A syringe head weighing 6 N hangs on this carriage, which slides level across an upright bed above a wafer. A 4 N sideways touch, 118 mm above the screw, must not rock it in the plane of the two rods.

Zero is the carriage's middle on the screw's axis: x along the slide, y up, z away from the bed.

- Bed face at z = -6 mm; end blocks at x = ±48. Travel at least 22.5 mm either way.
- 6 mm rods at y = ±20, in four dry bushes 8 mm outside and 10 long, with up to 0.09 mm of play.
- M6 screw; its nut is 9 mm in diameter and 16 long.
- To take up the play, a spring and shoe, both 6 mm in diameter, press the lower rod downward at x = 0. Together they fill 10 mm above the rod and give 35 N.
- The head's plate seats at z = 9, with M4 screws at (±12, ±10).

No oil may drip. 200 a year.

Play in the bushes would let the syringe rock, so the carriage is built round the spring that takes it up in the rods' plane. It is milled from aluminium 6061-T6, 44 x 56 mm.

The touch gives 4 N x 118 mm = 0.47 N m. Less the head's weight, the spring seats the carriage with 35 - 6 = 29 N, and to rock, it must pivot about the outer end of a bush. That needs a half length of 0.47 / 29 = 16 mm. Travel allows 25.5 mm. I chose 22 mm, which resists 0.64 N m and leaves 26 mm of travel either way.

The spring's bore, 6.2 mm wide, is drilled from the lower side, across the rod's bore, to a floor at y = -7. Spring and shoe go in that way, and the rod then shuts them in. The floor keeps 3.5 mm of metal beside the screw's 7 mm bore.

Each rod's two bushes share one through bore. A raised seat, 36 mm long and 2.5 mm high, brings the head's plate to z = 9.

The part in CadQuery (millimetres):

```python
"""Cross carriage. z = 0 is the bed's face; the screw's axis lies at z = 6."""

import cadquery as cq

axis = 6
gap = 0.5
top = 12.5
rod = 6
bush = (6, 8, 10)
screw = 6
nut = (9, 16)
width = 56
carriage_l = 44
pad = 2.5
rod_y = 20
load = (12, 10)
SHOE_T = 2.5
SHOE_BORE = 6.2
SHOE_SPRING_FITTED = 7.5  # 35 N: the head stays seated under 5 N sideways, 118 mm above the screw
PAD_L = 36  # raised seat of a carriage
THREAD_ROOM = 1
LEAD_IN = 0.3
REAM_STOCK = 0.2
REAM_RUN_OUT = 0.6


def shoe_floor():
    """From the lead screw to the seat of the shoe's spring."""
    return rod_y - rod / 2 - SHOE_T - SHOE_SPRING_FITTED


half = carriage_l / 2
right = cq.Workplane("YZ", origin=(half, 0, axis))
left = cq.Workplane("ZY", origin=(-half, 0, axis))
front = cq.Workplane("XZ", origin=(0, -width / 2, axis))
seat = cq.Workplane("XY", origin=(0, 0, top + pad))

carriage = (
    cq.Workplane("XY", origin=(0, 0, gap))
    .box(carriage_l, width, top - gap, centered=(True, True, False))
    .faces(">Z")
    .workplane()
    .rect(PAD_L, width)
    .extrude(pad)
)

# H7 holes with a lead-in; the pilot of the blind nut seat goes a little deeper.
carriage = (
    carriage.copyWorkplane(right)
    .pushPoints([(-rod_y, 0), (rod_y, 0)])
    .hole(bush[1])
    .copyWorkplane(left)
    .pushPoints([(0, 0)])
    .cboreHole(nut[0] - REAM_STOCK, nut[0], nut[1], nut[1] + REAM_RUN_OUT)
    .faces("<X or >X")
    .edges("%CIRCLE")
    .chamfer(LEAD_IN)
)

carriage = (
    carriage.copyWorkplane(right)
    .pushPoints([(0, 0)])
    .hole(screw + THREAD_ROOM)
    .copyWorkplane(front)
    .pushPoints([(0, 0)])
    .hole(SHOE_BORE, width / 2 - shoe_floor())
    .copyWorkplane(seat)
    .rect(2 * load[0], 2 * load[1], forConstruction=True)
    .vertices()
    .hole(4)
)

result = carriage
```
